I need a housing for the last two joints of a 3.5 kg robot arm. Datum: the wrist centre, y along the bending axis, z toward the tool, millimetres.

It bends ±120° in a fork 66 wide, whose floor comes within 47 of the centre. On one side a reducer output meets it at y −29: body 54, spigot 14, eight M3 on 22, a 4 dowel on 32. On the other, at y 30.5, a hollow stub has a 30 pilot and four M3 on 37.5.

The flange's motor is 40 square, its corners rounded to 53 across, and 80 long, with its front face at z 52. Its rear 22 is an encoder cap 32 across. In front of it come an adapter and reducer, both 57 across, held by four M3 on 48. The turning tool flange, 62 across, starts at z 73. Two motor plugs are pushed in through the stub, and an M4 earth screw is needed inside. The gauge that sets the joints to zero needs two 3 mm pin holes, 2.5 deep, on the +x side: one in the drum at y 1.5, z 0, and one in the nose at y 0, z 49.

Peak torque is 29 N m in bending and 12 at the flange. Yearly need: 200.

The motor is longer than the fork is wide, so it has to lie along the tool axis, right through the bending axis. The body is therefore a drum with a cone-shaped nose, hollow throughout. I sand cast it in A356 round one core.

The drum is 63 mm wide, 1.5 clear of each cheek, and 38 in radius, 9 clear of the fork floor. The motor enters through the nose into a tunnel milled 42 mm square, 1 mm clear of the motor's sides and 0.5 of its corners. A 57 mm bore from the nose down to z 52 centres the adapter and reducer. The nose is 62 mm across to match the flange, which leaves a wall of only 2.5 there.

The output web is 5 mm thick. Eight M3 screws at 2.2 kN hold 8 × 2,200 × 0.15 × 0.011 = 29 N m by friction, no more than the peak, so the dowel has to help. Their heads span 27.5 mm and are driven through the housing's 30 mm bore for the stub, before the stub goes in: its own bore is only 25.

The part in CadQuery (millimetres):

```python
"""Wrist body."""

import math
import cadquery as cq

DRAFT = 1.5
STOCK = 2
LEAD = 0.5
PIN_FIT = 0.02
PITCH = {3: 0.5, 4: 0.7}
TAP_DRILL = {3: 2.5, 4: 3.3}
CLEAR = {3: 3.4}
UNIT5_BODY, UNIT5_DEPTH, UNIT5_SPIGOT = 54, 13, 14
UNIT5_OUT_CIRCLE, UNIT5_OUT_SCREW = 22, 3
UNIT5_PIN_D, UNIT5_PIN_SUNK, UNIT5_PIN_CIRCLE = 4, 4, 32
UNIT6_FLANGE, UNIT6_CIRCLE, UNIT6_SCREW, UNIT6_SCREWS = 57, 48, 3, 4
OUT_SCREWS = 8
STUB_PILOT, STUB_LIP, STUB_CIRCLE, STUB_SCREWS = 30, 48, 37.5, 4
STUB_SCREW = 3
SPOT = 1
ZERO_D, ZERO_DEPTH, GAUGE = 3, 2.5, 36
ZEROS = {5: (37.5, 39.5, 38), 6: (49, 32.5, 31)}
RECESS_PLAY = 3
FORE_SIDE = 42
WRIST_EARTH, EARTH_BOSS = (-15.5, -15.5, -20), 9
WRIST_HALF, WRIST_R, WRIST_WEB, WRIST_NOSE, CONE = 31.5, 37, 5, 72, (36, 31)
TUNNEL, TUNNEL_R, TUNNEL_END, WRIST_ROOM = 42, 6.5, 22, (33, 22)
ADAPTER_Z = 52

# Each plane lies at the mouth of its holes, with its normal pointing out
OUT5 = cq.Plane((0, UNIT5_DEPTH - FORE_SIDE, 0), (1, 0, 0), (0, -1, 0))
STUB5 = cq.Plane((0, WRIST_HALF - SPOT, 0), (1, 0, 0), (0, 1, 0))
MOTOR6 = cq.Plane((0, 0, ADAPTER_Z), (1, 0, 0), (0, 0, 1))
NOSE = cq.Plane((0, 0, WRIST_NOSE), (1, 0, 0), (0, 0, 1))
EARTH = cq.Plane(WRIST_EARTH, (1, 0, 0), (0, 0, 1))
# The zero holes' mouths lie 1 mm off the skin
ZERO5 = cq.Plane((ZEROS[5][2] + 1, ZEROS[5][0] - GAUGE, 0), (0, 1, 0), (1, 0, 0))
ZERO6 = cq.Plane((ZEROS[6][1] + 1, 0, ZEROS[6][0]), (0, 1, 0), (1, 0, 0))
CENTRE = [(0, 0)]


def polar(r, angle):
    return r * math.cos(math.radians(angle)), r * math.sin(math.radians(angle))


def ring(circle, count, start=None):
    start = 180 / count if start is None else start
    return [polar(circle / 2, start + 360 * k / count) for k in range(count)]


def turned(profile):
    """The solid that a list of (radius, z) sweeps about z."""
    return cq.Workplane("XZ").polyline(profile).close().revolve(360, (0, 0, 0), (0, 1, 0))


def tablet(w, h, r, z0, z1):
    """A block with round corners, w by h."""
    return cq.Workplane("XY", origin=(0, 0, z0)).rect(w, h).extrude(z1 - z0).edges("|Z").fillet(r)


def cut(part, plane, points, profile):
    tool = turned(profile).val()
    return (
        part.copyWorkplane(cq.Workplane(plane))
        .pushPoints(points)
        .cutEach(lambda loc: tool.moved(loc), True)
    )


def bore(part, plane, d, depth):
    """A flat-bottomed bore with a lead-in."""
    return cut(part, plane, CENTRE, [(0, -depth), (d / 2, -depth), (d / 2, -LEAD), (d / 2 + LEAD, 0), (0, 0)])


def tap(part, plane, points, size, depth):
    r, deep = TAP_DRILL[size] / 2, depth + 3 * PITCH[size]
    return cut(part, plane, points,
               [(0, -deep - 0.36 * r), (r, -deep), (r, -depth), (size / 2, -depth), (size / 2, 0), (0, 0)])


def drill(part, plane, points, d, depth):
    return cut(part, plane, points, [(0, -depth - 0.18 * d), (d / 2, -depth), (d / 2, 0), (0, 0)])


def wrist_body():
    rim = WRIST_R + 1 - WRIST_HALF * math.tan(math.radians(DRAFT))
    barrel = (
        cq.Workplane("XY")
        .polyline([(0, -WRIST_HALF), (rim, -WRIST_HALF), (WRIST_R + 1, 0), (rim, WRIST_HALF), (0, WRIST_HALF)])
        .close()
        .revolve(360, (0, 0, 0), (0, 1, 0))
        .faces("<Y or >Y").edges().fillet(3)
    )
    nose = turned([(0, 0), (CONE[0], 0), (CONE[1], WRIST_NOSE), (0, WRIST_NOSE)])
    return barrel.union(nose.intersect(cq.Workplane("XY").box(200, 2 * WRIST_HALF, 200)))


def wrist_room():
    r, half = WRIST_ROOM
    x, y, z = WRIST_EARTH
    boss = tablet(EARTH_BOSS, 2 * EARTH_BOSS, EARTH_BOSS / 2 - 0.5, -r, 1)
    return (
        cq.Workplane("XZ", origin=(0, half, 0))
        .circle(r)
        .extrude(2 * half)
        .edges("%CIRCLE").fillet(3)
        .union(tablet(TUNNEL - 2 * STOCK, TUNNEL - 2 * STOCK, TUNNEL_R, 0, ADAPTER_Z + 4))
        .cut(boss.translate((x, y - EARTH_BOSS / 2, z)))
    )


wrist = wrist_body().cut(wrist_room())

# The reducer's output on one side
wrist = wrist.cut(cq.Workplane(OUT5).circle((UNIT5_BODY + RECESS_PLAY) / 2).extrude(5))
wrist = bore(wrist, OUT5, UNIT5_SPIGOT, WRIST_WEB + 3)
wrist = drill(wrist, OUT5, ring(UNIT5_OUT_CIRCLE, OUT_SCREWS), CLEAR[UNIT5_OUT_SCREW], WRIST_WEB + 2)
# Reamed to hold a dowel
wrist = drill(wrist, OUT5, ring(UNIT5_PIN_CIRCLE, 1, 0), UNIT5_PIN_D - PIN_FIT, UNIT5_PIN_SUNK + 0.5)
wrist = wrist.cut(cq.Workplane(OUT5).workplane(offset=-WRIST_WEB).circle((STUB_PILOT - 1) / 2).extrude(-4))

# The hollow stub on the other
wrist = wrist.cut(cq.Workplane(STUB5).circle((STUB_LIP + 1) / 2).extrude(SPOT + 1))
wrist = bore(wrist, STUB5, STUB_PILOT, 10)
wrist = tap(wrist, STUB5, ring(STUB_CIRCLE, STUB_SCREWS), STUB_SCREW, 10)

wrist = bore(wrist, NOSE, UNIT6_FLANGE, WRIST_NOSE - ADAPTER_Z)
wrist = wrist.cut(tablet(TUNNEL, TUNNEL, TUNNEL_R, TUNNEL_END, ADAPTER_Z))
wrist = tap(wrist, MOTOR6, ring(UNIT6_CIRCLE, UNIT6_SCREWS, 0), UNIT6_SCREW, 9)

wrist = wrist.cut(cq.Workplane(EARTH).circle((EARTH_BOSS + 1) / 2).extrude(6))
wrist = tap(wrist, EARTH, CENTRE, 4, 7.5)

for plane in (ZERO5, ZERO6):
    wrist = drill(wrist, plane, CENTRE, ZERO_D, ZERO_DEPTH + 1)

result = wrist
```
